Fourteen X-ray detector modules have to stand shoulder to shoulder on an arc about the X-ray source, on a spinning plate. Design the part that holds them. Radii are from the source, angles from the central ray.

- Modules: 68.4 wide, 1.35 kg each, pitch 3.1°, inner faces at radius 1,265. The whole row is shifted by 0.02°, so that opposite views interleave.
- Each module has two 4 mm pins, ±26 across and 12 behind its face, and two M5 threads, ±14 and 25 behind. They butt, so pin holes must be within about 0.02.
- Four round posts, Ø36 and 48 high, stand on the plate and carry the part at ±6.2 and ±18.6°, radius 1,314; M8 screws come up through them.
- Two 10 mm dowels rise from the spinning plate at ±15.5°, radius 1,314.
- The plate turns at 190°/s about an axis 700 from the source.
- 60 a year; modules are exchanged in service.

Position counts here, not strength. The modules weigh 14 × 1.35 = 19 kg. At 190°/s and about 0.59 m from the axis they feel 6.5 m/s² besides gravity, so the whole row pulls with about 310 N.

I rout an arc from 25 mm 6061-T6 plate, from radius 1,262 to 1,338 and 22.6° to each side, which just covers the row. One solid piece carries every pin hole, and all are drilled and then reamed to 4 H7 through the bushes of one jig, as a hole that is only drilled can come out 0.05 too wide. So the modules' spacing depends on no joint.

The module screws come from below, with heads sunk 6 mm, so a module lifts off upward once its two screws are out. Behind the modules' screws, at radius 1,314, are four M8 threads over the posts, and a round 10 mm hole and a slot for the dowels. The dowels place the arc against the source, and the screws only clamp. The dowels stand 702 mm apart, so with two round holes the arc would go on only if it and the plate agreed over that length within a few hundredths. The slot, 10 wide and 12 long, points at the round hole: it lets that distance stray by 1 mm either way, and still keeps the arc from turning. The corners are rounded to 6 mm and the part is anodised.

The model, in build123d:

```python
"""Detector spine. The origin is on the spinning plate's axis, at the plate's face; the source is at y = -700, the central ray runs along +y, and z points from the plate to the modules."""

from build123d import *

THREAD = {3: (0.5, 2.5, 3.4), 4: (0.7, 3.3, 4.5), 5: (0.8, 4.2, 5.5), 6: (1, 5, 6.6), 8: (1.25, 6.8, 9), 10: (1.5, 8.5, 11), 12: (1.75, 10.2, 13.5), 16: (2, 14, 17.5)}
CAP_HEAD = {3: (5.5, 3, 2.5), 4: (7, 4, 3), 5: (8.5, 5, 4), 6: (10, 6, 5), 8: (13, 8, 6), 10: (16, 10, 8)}  # ISO 4762
FOCUS_R = 700
DETECTOR_R = 1265
MODULES = 14
MODULE_ANGLE = 3.1
QUARTER_CHANNEL, MODULE_PIN, SPINE_DOWEL_ANGLE = 0.02, 4, 15.5  # opposite views interleave
SPINE_RS = (1262, 1338)
SPINE_HALF = 22.6
SPINE_T = 25
SPINE_Z = 48
SPINE_POST_ANGLES = (-18.6, -6.2, 6.2, 18.6)
UP = (0, 0, 1)
DOWN = (0, 0, -1)
HIGH = (Align.CENTER, Align.CENTER, Align.MAX)
CUT = Mode.SUBTRACT
HERE = Location()


def both(v):
    return (-v, v)


def spot(x, y, z, way=UP):
    return Location(Plane((x, y, z), z_dir=way))


def grid(xs, ys, z, way=UP):
    return [spot(x, y, z, way) for x in xs for y in ys]


def on(frames, places):
    return [f * p for f in frames for p in places]


def raised(places, by):
    return on(places, [Pos(0, 0, by)])


def turned(points, at=HERE, mode=Mode.ADD, arc=360):
    """A body of revolution about z from its (r, z) outline."""
    with BuildSketch(Plane(at * Location(Plane.XZ))) as half:
        Polygon(*points, align=None)
    revolve(half.sketch, Axis(at.position, Plane(at).z_dir), arc, mode=mode)


def ring(d0, d1, z0, z1, at=HERE, mode=Mode.ADD, arc=360):
    turned([(d0 / 2, z0), (d1 / 2, z0), (d1 / 2, z1), (d0 / 2, z1)], at, mode, arc)


def hole(d, depth, places, above=0):
    with Locations(*raised(places, above)):
        Cylinder(d / 2, depth + above, align=HIGH, mode=CUT)


def drilled(d, depth, places):
    """A blind hole with the drill's point."""
    for at in places:
        turned([(0, 0), (d / 2, 0), (d / 2, -depth), (0, -depth - 0.3 * d)], at, CUT)


def tapped(m, depth, places, blind=True, above=0):
    hole(m, depth, places, above)
    if blind:
        hole(THREAD[m][1], depth + 3 * THREAD[m][0], places)


def cleared(m, depth, places, sunk=0, above=0):
    hole(THREAD[m][2], depth, places, above)
    if sunk:
        hole(CAP_HEAD[m][0] + 2, sunk, places)


def about_focus(angle):
    """A frame with its origin at the source and its y along the ray at that angle."""
    return Pos(0, -FOCUS_R, 0) * Rot(0, 0, angle)


MODULE_FRAMES = [about_focus((k - (MODULES - 1) / 2) * MODULE_ANGLE + QUARTER_CHANNEL) * Pos(0, DETECTOR_R, SPINE_Z + SPINE_T) for k in range(MODULES)]
MODULE_FOOT = grid(both(14), [25], 0, DOWN)
MODULE_PINS = grid(both(26), [12], 0)
SPINE_POSTS = [about_focus(a) * Pos(0, SPINE_RS[1] - 24, 0) for a in SPINE_POST_ANGLES]
SPINE_DOWELS = [about_focus(a) * Pos(0, SPINE_RS[1] - 24, 0) for a in both(SPINE_DOWEL_ANGLE)]

with BuildPart() as spine:
    ring(2 * SPINE_RS[0], 2 * SPINE_RS[1], SPINE_Z, SPINE_Z + SPINE_T, about_focus(90 - SPINE_HALF), arc=2 * SPINE_HALF)
    fillet(spine.edges().filter_by(Axis.Z), 6)
    cleared(5, SPINE_T, raised(on(MODULE_FRAMES, MODULE_FOOT), SPINE_T), sunk=6)
    tapped(8, SPINE_T, raised(SPINE_POSTS, SPINE_Z + SPINE_T), blind=False)
    hole(10, SPINE_T, raised(SPINE_DOWELS[:1], SPINE_Z + SPINE_T))
    with BuildSketch(Plane.XY.offset(SPINE_Z + SPINE_T)) as slot:  # along x it points at the round hole, so that the dowels' distance may stray
        with Locations((SPINE_DOWELS[1].position.X, SPINE_DOWELS[1].position.Y)):
            SlotOverall(12, 10)
    extrude(slot.sketch, -SPINE_T, mode=CUT)
    drilled(MODULE_PIN, 8, on(MODULE_FRAMES, MODULE_PINS))

result = spine.part
```
